Three planet gears turn on pins between a carrier and this part, which closes the carrier on the rotor's side and turns with it. The stage gives up to 33 N m.

Heights are from the outer face of the side plate that carries the drive, radii from the drive's axis.
- The carrier's three posts end at z = 8, each with an M4 thread on 19.5 mm radius, at 60, 180 and 300 degrees.
- Planet pins: 6 mm, ground to m6, on 16.8 mm radius at 0, 120 and 240 degrees, down to z = 1. Pins must stay parallel.
- Output bearing: 50 × 65 × 7, from z = 1 to 8, inner ring 55.2 mm outside. It carries up to 1,150 N.
- Rotor bearing: 15 × 24 × 5, from z = -1 to 4. It slides in with the rotor and is bonded.
- The rotor's web turns at z = -1.8, and its 15 mm journal passes through to the gears.

Needed: 700 a year, for a long life in grease.

Two bearings have to share one axis here, so both seats are turned in one chucking. 7075-T6 keeps the rotating part light, and the pins load it little: 33 / 0.0168 / 3 = 655 N each, half of it at this end, gives 327 / (6 × 7) = 8 MPa in the holes.

The outside is a 50.005 mm journal for the output bearing's inner ring. A 54 mm shoulder backs that ring and stays inside its 55.2 mm, clear of the outer one. The middle has a 24.02 mm pocket, 5 mm deep, a slip fit for bonding. The 21 mm bore behind it leaves a lip for the outer ring and room for the rotor's journal.

The M4 heads are sunk 4.2 mm, because the rotor's web turns only 0.8 mm away. The three pin holes are reamed together with the carrier and then eased to a slip fit. That keeps the pins parallel, and makes the two a marked pair. The m6 pins measure 6.004 to 6.012 mm, so plain 6.00 mm holes would be up to 0.012 mm too small and would grip them. The holes are therefore 6.02 mm, which leaves 0.008 to 0.016 mm of play.

CAD program (OpenSCAD, mm):

```openscad
// Carrier plate.

$fn = 180;

CLEAR_M4 = 4.5;  // clearance hole, ISO 273
SLIP = 0.02;  // on the diameter of the glued seat, and of the holes for the m6 pins
K5 = 0.005;  // on the diameter of a journal that holds a bearing's inner ring
MODULE = 0.7;
SUN_TEETH = 12;
PLANET_TEETH = 36;
PLANETS = 3;
ORBIT = MODULE * (SUN_TEETH + PLANET_TEETH) / 2;
GEAR_Z0 = 8;
PIN_D = 6;
MAIN_BORE = 50;
MAIN_W = 7;
ROTOR_OD = 24;
SMALL_W = 5;
ROTOR_BEARING_Z = -1;
MAIN_JOURNAL_R = (MAIN_BORE + K5) / 2;
ROTOR_SEAT_R = (ROTOR_OD + SLIP) / 2;  // H7: the 6802's outer ring slides in with the rotor, and is bonded
OUTPUT_R = 27;
POST_SCREW_R = 19.5;
POST_SEAT_Z = 3.2;
POST_SEAT_D = 7.5;
eps = 0.01;

// Half section: radius, z and, where the corner is broken, its chamfer
CARRIER_PLATE = [
    [ROTOR_SEAT_R, ROTOR_BEARING_Z, 0.4],
    [OUTPUT_R, ROTOR_BEARING_Z, 0.4],
    [OUTPUT_R, GEAR_Z0 - MAIN_W],
    [MAIN_JOURNAL_R, GEAR_Z0 - MAIN_W],
    [MAIN_JOURNAL_R, GEAR_Z0, 0.5],
    [10.5, GEAR_Z0, 0.4],
    [10.5, ROTOR_BEARING_Z + SMALL_W],
    [ROTOR_SEAT_R, ROTOR_BEARING_Z + SMALL_W]
];

function point(row) = [row[0], row[1]];
function toward(a, b, distance) = a + distance * (b - a) / norm(b - a);

// The corners of a turned piece's half section, with its chamfers cut.
function chamfered(rows) = [
    for (k = [0 : len(rows) - 1])
        let (n = len(rows), row = rows[k], here = point(row))
        each len(row) > 2
            ? [for (step = [n - 1, 1]) toward(here, point(rows[(k + step) % n]), row[2])]
            : [here]
];

module circle_of(radius, count, first = 0) {
    for (k = [0 : count - 1])
        rotate([0, 0, first + k * 360 / count])
            translate([radius, 0, 0])
                children();
}

module pin_hole() {
    translate([0, 0, ROTOR_BEARING_Z - eps])
        cylinder(d = PIN_D + SLIP, h = GEAR_Z0 - ROTOR_BEARING_Z + 2 * eps);
}

module post_screw_hole() {
    translate([0, 0, ROTOR_BEARING_Z - eps]) {
        cylinder(d = CLEAR_M4, h = GEAR_Z0 - ROTOR_BEARING_Z + 2 * eps);
        cylinder(d = POST_SEAT_D, h = POST_SEAT_Z - ROTOR_BEARING_Z + eps);
    }
}

difference() {
    rotate_extrude()
        polygon(chamfered(CARRIER_PLATE));
    circle_of(ORBIT, PLANETS)
        pin_hole();
    circle_of(POST_SCREW_R, PLANETS, 60)
        post_screw_hole();
}
```
